Needed: something for a 50 g toy quadcopter to land on, one under each of its four motors, 800,000 a year. It should soften landings on hard floors, including falls from 1 m, and not scratch furniture.

It mounts under a plastic cup whose flat underside is about 7 mm long, along the arm, and 6.3 mm wide. In the middle is a plain 2 mm hole through a 1 mm floor. Motor leads pass inside the cup, so nothing may rise more than 2 mm above that floor's inner face. Assembly is by hand from below, and a lost one should be easy to replace.

Soft landings and a plain hole both point to TPE: the same soft piece cushions the craft and holds itself in place. It is injection moulded.

The pad is a segment of a cylinder, 7.8 mm long, 4.2 mm wide and 2.4 mm high, with its curve down and its edges rounded by 1.4 mm. It rolls onto the floor when the craft lands tilted, instead of catching an edge.

A 2 mm peg fills the hole. Behind the 1 mm floor it widens to a barb of 2.6 mm, which squeezes through and opens again. The barb tapers to 1.6 mm to find the hole and rises only 1 mm inside, clear of the leads. No glue or screw is needed, and the barb is soft enough to strip out of the mould.

The part in build123d (millimetres):

```python
"""Foot."""

import functools
from build123d import *

WALL = 1
FOOT_L, FOOT_W, FOOT_H, FOOT_PEG = 7.8, 4.2, 2.4, 2


@functools.cache
def make_foot():
    radius = (FOOT_L**2 / 4 + FOOT_H**2) / (2 * FOOT_H)
    with BuildPart() as foot:
        with Locations((0, 0, radius)):
            Cylinder(radius, FOOT_W, rotation=(90, 0, 90))
        fillet(foot.edges().filter_by(GeomType.CIRCLE), 1.4)
        split(bisect_by=Plane.XY.offset(FOOT_H), keep=Keep.BOTTOM)
        with BuildSketch(Plane.XZ):  # a barbed peg
            r, neck = FOOT_PEG / 2, FOOT_H + WALL
            Polygon((0, FOOT_H), (r, FOOT_H), (r, neck), (r + 0.3, neck), (r + 0.3, neck + 0.3), (r - 0.2, neck + 1), (0, neck + 1), align=None)
        revolve()
    return foot.part


result = make_foot()
```
